A robot's arm turns on a shaft at its shoulder, and this part holds the shaft's bearings and its end stops. Yearly need: 600.

Heights run outward from the outer face of the 3 mm bracket that it is screwed to. The bracket has a 34.1 mm hole, with four 4.5 mm holes on a 43 mm circle. The bearings are two 15 x 28 x 7 mm ones, from -2.8 to 4.2 and from 33 to 40 mm. Their inner rings are pressed on the shaft.

At 47 mm the shaft carries two opposite radial dogs, 8 mm thick. They must meet four 8 mm hardened pins, on a 48 mm circle, with rubber sleeves of 12 mm outside. The swing is 80 degrees, with 5 degrees to spare at each end. In mid-swing the dogs point midway between the bracket's 4.5 mm holes.

Loads: a sideways pull on the arm tilts the shaft with 40 N m, and a push against the stops gives 60 N m.

The tilting moment becomes a couple on the bearings. Their centres are 35.8 mm apart, so each sees 40/0.0358 = 1,120 N.

The body is round, so I turn and bore it from 6061 bar, 62 mm across and 40 mm long. A 34 mm spigot, 2.8 mm long, centres it in the bracket. The bearing seats are 28.02 mm, so that the outer rings slide while the inner ones are pressed. Between them the bore narrows to 25 mm, and its two shoulders locate the rings.

Dog and sleeve touch when their centres are about 25 degrees apart. With half the swing and the spare, 40 + 5 + 25 puts the pins 70 degrees either side of each dog's middle position. A dog pushes square to its own length, on a lever of √(24² - 10²) = 21.8 mm, so two pins share 60 N m with 1,380 N each, 7 mm above the face. They are pressed 15 mm deep, with 3 mm of wall outside them. Pin holes and M4 threads are made in one jig.

The model, in FreeCAD:

```python
"""Shoulder housing."""

import math
import FreeCAD as App
import Part
from FreeCAD import Vector

PITCH = {3: 0.5, 4: 0.7, 5: 0.8, 6: 1, 8: 1.25}
BEARING_6902 = (15, 28, 7, 19.2)
DOWEL_PRESS = 0.02
SLIP = 0.02
HOUSING_L = 40
DOWEL = 8
DOWEL_DEPTH = 15
SLEEVE = (12, 9)
SCREW_THREAD = 12
SHOULDER_RANGE = (-20, 60)
OVERTRAVEL = 5
SHOULDER_HOUSING = (BEARING_6902, 62, 34, 2.8, 43, 48, SHOULDER_RANGE, 2)
UP = Vector(0, 0, 1)
DOWN = Vector(0, 0, -1)
SIDES = (1, -1)


def sin(degrees):
    return math.sin(math.radians(degrees))


def cos(degrees):
    return math.cos(math.radians(degrees))


def circle_of(diameter, count, start=45):
    return [(diameter / 2 * cos(start + 360 * k / count), diameter / 2 * sin(start + 360 * k / count)) for k in range(count)]


def stepped(steps, chamfer=0.4, bore=False):
    """(radius, z) along steps (diameter, from, to), with every outside corner broken."""
    way, points = -1 if bore else 1, []
    for k, (d, z0, z1) in enumerate(steps):
        before, after = (not 0 <= i < len(steps) or way * (d - steps[i][0]) > 0 for i in (k - 1, k + 1))
        points += [(d / 2 - way * chamfer, z0), (d / 2, z0 + chamfer)] if before else [(d / 2, z0)]
        points += [(d / 2, z1 - chamfer), (d / 2 - way * chamfer, z1)] if after else [(d / 2, z1)]
    return points


def half_section(outside, inside):
    """The face that a piece is revolved from: its outside and its bore, both with z rising."""
    points = [Vector(r, 0, z) for r, z in outside + inside[::-1]]
    return Part.Face(Part.makePolygon(points + points[:1]))


def drill_depth(size, thread):
    return thread + 3 * PITCH[size]


def tapped(size, thread, point):
    """A blind tapped hole, up from the point."""
    hole = Part.makeCylinder(size / 2, thread, point, UP)
    drill = Part.makeCylinder((size - PITCH[size]) / 2, drill_depth(size, thread), point, UP)
    return hole.fuse(drill)


def dowel_hole(diameter, depth, point):
    """A blind reamed hole, down from the point, for a dowel that is pressed in so deep."""
    hole = Part.makeCylinder((diameter - DOWEL_PRESS) / 2, depth + 1, point, DOWN)
    tip = Part.makeCone((diameter - 0.2) / 2, 0, 0.3 * (diameter - 0.2), point + DOWN * (depth + 1), DOWN)
    return hole.fuse(tip)


def housing_profile(sizes):
    (_, seat, width, _), outside, spigot, reach = sizes[:4]
    bores = [(seat + SLIP, -reach, width - reach), (seat - 3, width - reach, HOUSING_L - width), (seat + SLIP, HOUSING_L - width, HOUSING_L)]
    return stepped([(spigot, -reach, 0), (outside, 0, HOUSING_L)]), stepped(bores, 0.3, bore=True)


def stop_pins(sizes):
    """The shaft's dogs meet their rubber sleeves a little past each end of the range."""
    radius, (low, high) = sizes[5] / 2, sizes[6]
    angle = round((high - low) / 2 + OVERTRAVEL + math.degrees(math.asin((DOWEL + SLEEVE[0]) / 2 / radius)))
    return [(way * radius * cos(angle), s * radius * sin(angle)) for way in SIDES[:sizes[7]] for s in SIDES]


sizes = SHOULDER_HOUSING

body = half_section(*housing_profile(sizes)).revolve(Vector(0, 0, 0), UP, 360)
for x, y in circle_of(sizes[4], 4):
    body = body.cut(tapped(4, SCREW_THREAD, Vector(x, y, 0)))
for x, y in stop_pins(sizes):
    body = body.cut(dowel_hole(DOWEL, DOWEL_DEPTH, Vector(x, y, HOUSING_L)))

result = body
Part.show(result)
```
